The moving body of a ball-screw slide; 300 a year. z is from the guide blocks' tops, x along the slide from the middle, in mm.
- Blocks: four at (±27, ±20), 27 wide, reaching x ±49.7, each with M3 threads 20 by 20. One side's pair needs a side reference.
- Nut: axis z 29, body 28 by 32, flange 48 by 10 with flats 40 apart, above and below, and six M5 on a 38 circle, facing one end. It needs 0.25 of float. An angle grease nipple on the flange reaches 35.5 from the axis, on the -y side, 22.5° below level. Screw 16.
- Base walls: 34 to 44 from centre, tops at z 41.5; thinned to 39 to 44 between z 6.5 and 23, where the angle nipple passes.
- Fixed cover passing through: 62 wide, z 55 to 64.
- Table: underside z 66, M5 at (±35, ±38), dowels at (0, ±38).
- Grease: from one M6 nipple at the side to 8 mm shanks at (0, ±20).
- Switch dog: two M3 in one end.
- Thrust 720 N at z 76.

The saddle has to rise between the base walls, pass over them and leave room for the cover. That gives a 51 mm web with a 66 mm foot, and two wings that start at z 43, 1.5 over the walls. The deck lies 1.5 under the cover, and the wings stand 2.5 beside it. A length of 100 covers the blocks.

It is milled from 6061-T6, since nearly every face is a seat. A 2 mm rib underneath bears on one pair of blocks. Block screws go down 6.5 mm wells from the deck to the 5 mm foot.

The nut's bore is 28.5, so the nut finds the screw's axis before it is tightened. Its flange sits in a 16.5 deep notch, inside the saddle's length. A pocket behind the nut saves about 0.1 kg.

Grease runs through a 5 mm cross drilling and two 7.8 mm drillings down. Only 1.6 mm of web remains beside those, and the deep crossings need careful deburring.

CAD program (CadQuery, mm):

```python
"""Saddle. The nut's flange lies at its +x end, which faces the far plate; its +y is the near side.

The solid's z = 0 is the blocks' tops, but WING_BOTTOM, WING_TOP and all names in _Z count from the base's underside, 23 lower."""

import math
import cadquery as cq

WIDTH = 88
AXIS_Z = 52
EDGE = 0.5
PITCH = {3: 0.5, 4: 0.7, 5: 0.8, 6: 1}
CLEAR = {3: 3.4, 4: 4.5, 5: 5.5}
DOWEL_IN = 6
DOWEL_DRILL = 3.8
DOWEL_TIGHT = 3.98
SEAT_Z = 10
RAIL_GAUGE, RAIL_ROOM = 40, 0.5  # room to align the far rail to the near one
BLOCK_W = 27
BLOCK_HOLES = 20
BLOCK_SPAN = 54
GUIDE_H = 13
CARRIAGE_L = 100
WING_BOTTOM = 66
WING_TOP = 89
TABLE_PITCH = (70, 76)
DOG_Z, DOG_PITCH = 77.5, 10  # two M3 in the +x end of the +y wing take the switch dog
DECK_Z, CHANNEL_W = 76.5, 67
FOOT_W, FOOT_T, WEB_W, RIB_H = 66, 5, 51, 2
WELL_X, WELL_L, WELL_W, WELL_R, WELL_FLOOR = -25, 40, 39, 8.5, 6
NOTCH_W, NOTCH_H, NOTCH_DEPTH, NOTCH_R = 62, 41, 16.5, 6  # room for the nut's flange
ACCESS_D, SCREW_WAY_D = 6.5, 20
NUT_BORE = 28.5  # lets the nut find the screw's axis before its flange is tightened
FEED_Z, FEED_SINK_D, FEED_SINK_H, FEED_L = 72.5, 10.5, 4, 58.5
TEE_SEAT = 8
TEE_DRILL = 7.8
TEE_SHANK_L = 5
NUT_PCD = 38
NUT_HOLE_ANGLES = (-45, 0, 45, 135, 180, 225)
NIPPLE_THREAD = 6.5
WING_DEPTH = (13, 16)
NUT_DEPTH = (11.3, 12.5)
DOG_DEPTH = (7, 8.5)
FEED_DEPTH = (NIPPLE_THREAD + 1.5, FEED_L)
DOWEL_DEPTH = (DOWEL_IN + 0.5, DOWEL_IN + 2)
SADDLE_Z = SEAT_Z + GUIDE_H
SADDLE_H, DECK_H, WING_H, NUT_H, FEED_H, DOG_H = (z - SADDLE_Z for z in (WING_TOP, DECK_Z, WING_BOTTOM, AXIS_Z, FEED_Z, DOG_Z))
TEE_DEPTH = (TEE_SHANK_L + 1, FEED_H)
RIB_Y = (RAIL_GAUGE - BLOCK_W) / 2
NUT_SEAT = CARRIAGE_L / 2 - NOTCH_DEPTH


def grid(x_pitch, y_pitch, nx=2, ny=2, centre=(0, 0)):
    return [(centre[0] + (i - (nx - 1) / 2) * x_pitch, centre[1] + (j - (ny - 1) / 2) * y_pitch) for i in range(nx) for j in range(ny)]


def circle(diameter, angles, centre=(0, 0)):
    return [(centre[0] + diameter / 2 * math.cos(math.radians(a)), centre[1] + diameter / 2 * math.sin(math.radians(a))) for a in angles]


BLOCKS = grid(BLOCK_SPAN, RAIL_GAUGE)
TEES = grid(0, RAIL_GAUGE, 1)
BLOCK_SCREWS = [spot for block in BLOCKS for spot in grid(BLOCK_HOLES, BLOCK_HOLES, centre=block)]
TABLE_SCREWS = grid(*TABLE_PITCH)
TABLE_DOWELS = grid(0, TABLE_PITCH[1], 1)
DOG_SCREWS = grid(0, DOG_PITCH, 1, centre=((WIDTH + CHANNEL_W) / 4, DOG_H))
NUT_SCREWS = circle(NUT_PCD, NUT_HOLE_ANGLES)


def spots(plane, points, room):
    return cq.Workplane(plane).pushPoints(points).eachpoint(lambda spot: room.val().moved(spot), True)


def blind_hole(size, drill, depths):
    """The room of a blind hole below z = 0: thread or seat at full size, then the drill with its 118 degree point."""
    full, deep = depths
    return (
        cq.Workplane("XZ")
        .polyline([(0, 0), (size / 2, 0), (size / 2, -full), (drill / 2, -full), (drill / 2, -deep),
                   (0, -deep - drill / 2 * math.tan(math.radians(31)))])
        .close()
        .revolve(360, (0, 0), (0, 1))
    )


def tapped_hole(size, depths):
    return blind_hole(size, size - PITCH[size], depths)


def reamed_hole(size, depths):
    return blind_hole(size, DOWEL_DRILL, depths)


half = [(FOOT_W / 2, 0), (FOOT_W / 2, FOOT_T), (WEB_W / 2, FOOT_T), (WEB_W / 2, WING_H), (WIDTH / 2, WING_H),
        (WIDTH / 2, SADDLE_H), (CHANNEL_W / 2, SADDLE_H), (CHANNEL_W / 2, DECK_H)]
rib = [(RAIL_ROOM - RIB_Y, 0), (RAIL_ROOM - RIB_Y, -RIB_H), (RIB_Y, -RIB_H), (RIB_Y, 0)]  # bears on the near blocks
seat = cq.Plane.YZ((NUT_SEAT, 0, NUT_H))
deck = cq.Plane.XY((0, 0, DECK_H))
top = cq.Plane.XY((0, 0, SADDLE_H))
end = cq.Plane.YZ((CARRIAGE_L / 2, 0, 0))
underside = cq.Plane((0, 0, 0), (1, 0, 0), (0, 0, -1))
feed = cq.Plane.XZ((0, FEED_SINK_H - WIDTH / 2, FEED_H))

saddle = (
    cq.Workplane("YZ")
    .polyline(rib + half + [(-y, z) for y, z in reversed(half)])
    .close()
    .extrude(CARRIAGE_L / 2, both=True)
)
saddle = saddle.faces(">Z").edges().filter(lambda e: abs(e.Center().y) > CHANNEL_W / 2 + 1).chamfer(EDGE)
saddle = (
    saddle.edges("|X")
    .filter(lambda e: e.Center().z < -RIB_H / 2 or (e.Center().z < FOOT_T / 2 and abs(e.Center().y) > RAIL_GAUGE / 2))
    .chamfer(EDGE)
)

well = (
    cq.Workplane("XY", origin=(WELL_X, 0, WELL_FLOOR))
    .rect(WELL_L, WELL_W)
    .extrude(SADDLE_H)
    .edges("|Z")
    .fillet(WELL_R)
)
notch = cq.Workplane(seat).rect(NOTCH_W, NOTCH_H).extrude(NOTCH_DEPTH).edges("|X").fillet(NOTCH_R)
saddle = saddle.cut(well).cut(notch)

saddle = (
    saddle.copyWorkplane(cq.Workplane(seat))
    .pushPoints([(0, 0)])
    .hole(SCREW_WAY_D)
    .pushPoints([(0, 0)])
    .cskHole(NUT_BORE, NUT_BORE + 2 * EDGE, 90, depth=NUT_SEAT - WELL_X)
)
saddle = (
    saddle.copyWorkplane(cq.Workplane(deck))
    .pushPoints(BLOCK_SCREWS)
    .cboreHole(CLEAR[3], ACCESS_D, DECK_H - FOOT_T)
)
saddle = (
    saddle.cut(spots(seat, NUT_SCREWS, tapped_hole(5, NUT_DEPTH)))
    .cut(spots(top, TABLE_SCREWS, tapped_hole(5, WING_DEPTH)))
    .cut(spots(top, TABLE_DOWELS, reamed_hole(DOWEL_TIGHT, DOWEL_DEPTH)))
    .cut(spots(end, DOG_SCREWS, tapped_hole(3, DOG_DEPTH)))
    .cut(spots(underside, TEES, blind_hole(TEE_SEAT, TEE_DRILL, TEE_DEPTH)))
    .cut(cq.Workplane(feed).circle(FEED_SINK_D / 2).extrude(FEED_SINK_H))
    .cut(spots(feed, [(0, 0)], tapped_hole(6, FEED_DEPTH)))
)

result = saddle
```
